- Job: back and both side walls of a wall-hung electrical box, 400 wide, 300 high, 120 deep over its cover.
- Datum: outer back face and the box's middle.
- End panels close top and bottom between the side walls.
- Cover: inner face at 118.8, carrying foam 5 thick and 9 wide, centred 10.4 inside the outline. Squeeze it 25 to 40%.
- Cover's skirt: 1 to 2.2 inside the outline, ending at 107. It swings on 6.5 mm hinge barrels, axis 5.5 inside the right face, at 109.
- Corner tabs: four, 1.9 thick, welded to the rim's back face. Each carries a pillar 19 long that stops the cover's inner face at 118.8.
- Wall brackets: eight M6 bolts at x ±161 and ±183, v ±134.
- Diagram plate: four 2 mm rivets in the left wall, at 22 and 90 from the back, v -10 and 123.
- Load: 120 N hanging weight, possibly all on the upper four bolts.
- Dry rooms, 35 °C.
- Brake: flanges at least 5.5 thicknesses.
- 1,000 a year.

The front edge has to seal and still leave room for the hinges, so it sets the shape. Each side wall turns in 11 mm at 101 from the back, 6 mm short of the skirt, and then forward as a lip ending at 115.3. That squeezes the foam from 5 to 3.5 mm, or 30%. Between lip and skirt a gutter 7.6 mm wide holds the 6.5 mm hinge barrels.

Back, walls, rims and lips are one sheet of 1.21 mm DC01, laser cut and folded with a single 1.2 mm radius. The shortest flange, 11 mm, is nine thicknesses. The rims are mitred at their ends to meet those of the end panels, with a 0.3 mm gap for the weld to fill.

Thin sheet can't hold an M6 thread, so the eight bracket holes are 8.7 mm, for clinch nuts. In the worst case each upper one carries 30 N. The rivet holes are 2.4 mm.

The model, in OpenSCAD:

```openscad
// Body. Back and both side walls, folded from one sheet.

$fn = 96;
eps = 0.01;

WIDTH = 400;
HEIGHT = 300;
DEPTH = 120;
SHEET = 1.21;
BEND_R = 1.2;
SEAM = 0.2;  // half the gap in the rim's mitres, drawn before the weld fills it
RIM = 11;  // turned-in rim and sealing lip
LIP_Y = 4.7;
TAB_T = 1.9;
PILLAR = 19;
SIDE_RIVET_Y = 64;
SIDE_RIVET_V = 56.5;
SIDE_RIVET_GRID = [68, 133];
SIDE_HOLE = 2.4;
CLINCH_M6 = 8.7;
BRACKET_W = 53;
BOLT_DOWN = 16;
BOLT_PITCH = 22;
BRACKET_X = (WIDTH - BRACKET_W) / 2 - 1.5;
TAB_Y = SHEET + PILLAR + TAB_T;
RIM_Y = TAB_Y - TAB_T - SHEET;
SIDE_DEEP = DEPTH - RIM_Y;
OUTER_R = BEND_R + SHEET;

function grid(across, up, x = 0, v = 0) =
    [for (i = [-1, 1], j = [-1, 1]) [x + i * across / 2, v + j * up / 2]];

function arc(centre, r, from, to, steps = $fn / 4) =
    [for (i = [0 : steps]) let (a = from + (to - from) * i / steps) centre + r * [cos(a), sin(a)]];

BRACKET_BOLTS = [for (p = grid(2 * BRACKET_X, HEIGHT - 2 * BOLT_DOWN), s = [-1, 1])
    [p[0] + s * BOLT_PITCH / 2, p[1]]];
SIDE_RIVETS = grid(SIDE_RIVET_GRID[0], SIDE_RIVET_GRID[1], SIDE_RIVET_Y, SIDE_RIVET_V);

// Back edge, wall, rim and lip, as (x, z)
module bent_section() {
    back_bend = [OUTER_R, OUTER_R];
    rim_bend = [OUTER_R, SIDE_DEEP - OUTER_R];
    lip_bend = [RIM - OUTER_R, SIDE_DEEP + BEND_R];
    polygon(concat(
        [[2 * OUTER_R, 0]],
        arc(back_bend, OUTER_R, 270, 180),
        arc(rim_bend, OUTER_R, 180, 90),
        arc(lip_bend, BEND_R, 270, 360),
        [[RIM - SHEET, DEPTH - LIP_Y], [RIM, DEPTH - LIP_Y]],
        arc(lip_bend, OUTER_R, 360, 270),
        arc(rim_bend, BEND_R, 90, 180),
        arc(back_bend, BEND_R, 180, 270),
        [[2 * OUTER_R, SHEET]]
    ));
}

// A wall on x = 0, with rim and lip mitred at both ends
module box_side(length) {
    difference() {
        rotate([90, 0, 0])
            linear_extrude(length, center = true)
                bent_section();
        for (end = [0, 1])
            mirror([0, end, 0])
                translate([0, -length / 2, SIDE_DEEP / 2])
                    linear_extrude(DEPTH)
                        polygon([
                            [OUTER_R, -1],
                            [OUTER_R, OUTER_R + SEAM],
                            [RIM - OUTER_R, RIM - OUTER_R + SEAM],
                            [RIM - OUTER_R, RIM + SEAM],
                            [RIM + 1, RIM + SEAM],
                            [RIM + 1, -1]
                        ]);
    }
}

module body() {
    difference() {
        union() {
            for (s = [0, 1])
                mirror([s, 0, 0])
                    translate([-WIDTH / 2, 0, 0])
                        box_side(HEIGHT);
            translate([-WIDTH / 2 + OUTER_R, -HEIGHT / 2, 0])
                cube([WIDTH - 2 * OUTER_R, HEIGHT, SHEET]);
        }
        for (p = BRACKET_BOLTS)
            translate([p[0], p[1], -eps])
                cylinder(d = CLINCH_M6, h = SHEET + 2 * eps);
        for (p = SIDE_RIVETS)
            translate([-WIDTH / 2 - eps, p[1], DEPTH - p[0]])
                rotate([90, 0, 90])
                    cylinder(d = SIDE_HOLE, h = SHEET + 2 * eps);
    }
}

body();
```
